Background: the far end of a laboratory shaker's U-shaped housing is open and needs a closure that keeps fingers and splashes out. Measure from mid-width at deck level, x to the right as seen from outside, y up.

Requirements:
- Fit the mouth: floor at y 7.5, 81 mm wide up to y 15, widening to 85 mm at y 17, housing top at y 52.
- Sit flush. Two ribs end 2.5 mm behind the end face and carry M2.5 threads at (±37.5, 46). A low rib on the floor, 8 mm wide, centred on x 13, up to y 9.5, ends in the same plane and backs the cover's lower edge against a push.
- Clear a latch that moves through the end plane: |x| up to 31, from y 45.8 upward.
- Clear a fixed lug on the floor, 18 mm wide, centred on x -15.5, up to y 16.5.
- Carry a rating label up to 78 x 21 mm that cleaning cloths don't catch.
- Withstand 70% ethanol, isopropanol and dilute bleach.
- Quantity: 1,000 a year.

Nothing loads this cover except hands and cloths, so a flat polycarbonate moulding 2.5 mm thick is enough. That thickness fills the space in front of the ribs and brings the face flush.

The outline follows the housing's mouth with 0.4 mm of clearance at the sides and floor. At the top, a notch 66 mm wide goes down to y 44.5. It leaves the moving latch 1.3 mm below and 2 mm at each side. A second notch fits round the floor lug with 0.4 mm clearance.

The label lies in a recess of 80 x 23 mm, 0.3 mm deep, so its edge is protected when the face is wiped. The two screw heads sit in recesses 5.4 mm across and 1.4 mm deep, with 1.1 mm left to clamp. All openings run straight through the sheet, so a plain two-part mould makes it.

The model, in build123d:

```python
"""End cover."""

from build123d import *

WIDTH = 90
HEIGHT = 52
WALL = 2.5
FLOOR = 7.5
LOW_WALL, LOW_WALL_TOP = 4.5, 15
RIB_Y = 37.5
RIB_Z = 46
END_ANCHOR_Y, END_LUG_W, END_LUG_TOP = -15.5, 18, 16.5
COVER_T = 2.5
COVER_GAP = 0.4
COVER_SCREWS, COVER_SEAT_D, COVER_SEAT = [(i * RIB_Y, RIB_Z) for i in (-1, 1)], 5.4, 1.4
NOTCH_W = 66
END_NOTCH_Z = 44.5
UP, CUT = (Align.CENTER, Align.CENTER, Align.MIN), Mode.SUBTRACT


def rounds(points, d, z0, z1, mode=Mode.ADD):
    with Locations(*[(x, y, z0) for x, y in points]):
        Cylinder(d / 2, z1 - z0, align=UP, mode=mode)


def holes(points, d, z0, z1):
    rounds(points, d, z0, z1, CUT)


def block(x0, x1, y0, y1, z0, z1, r=0, mode=Mode.ADD, taper=0):
    """A pad or pocket drawn at z0 and extruded to z1."""
    with BuildSketch(Plane.XY.offset(z0)) as plan:
        with Locations(((x0 + x1) / 2, (y0 + y1) / 2)):
            RectangleRounded(abs(x1 - x0), abs(y1 - y0), r) if r else Rectangle(abs(x1 - x0), abs(y1 - y0))
    with BuildPart() as body:
        extrude(plan.sketch, z1 - z0, taper=taper)
    add(body.part, mode=mode)


def pad(length, width, z0, z1, r=0, mode=Mode.ADD, taper=0, at=(0, 0)):
    block(at[0] - length / 2, at[0] + length / 2, at[1] - width / 2, at[1] + width / 2, z0, z1, r, mode, taper)


def mirrored(half):
    return half + [(-a, b) for a, b in reversed(half)]


def cover_outline():
    inner, low = WIDTH / 2 - WALL - COVER_GAP, WIDTH / 2 - LOW_WALL - COVER_GAP
    step = LOW_WALL_TOP + COVER_GAP / 2
    return mirrored([(low, FLOOR + COVER_GAP), (low, step), (inner, step + inner - low), (inner, HEIGHT)])


with BuildPart() as cover:
    with BuildSketch() as outline:
        Polygon(*cover_outline(), align=None)
        with Locations((0, HEIGHT)):
            RectangleRounded(NOTCH_W, 2 * (HEIGHT - END_NOTCH_Z), 2, mode=CUT)
        with Locations((END_ANCHOR_Y, 0)):
            Rectangle(END_LUG_W + 2 * COVER_GAP, 2 * (END_LUG_TOP + COVER_GAP), mode=CUT)
        fillet(outline.vertices().group_by(Axis.Y)[-1], 1.5)
    extrude(amount=-COVER_T)
    pad(80, 23, -0.3, 0, 1, CUT, at=(0, 30))  # recess for the label
    holes(COVER_SCREWS, 2.9, -COVER_T, 0)
    holes(COVER_SCREWS, COVER_SEAT_D, -COVER_SEAT, 0)

result = cover.part
```
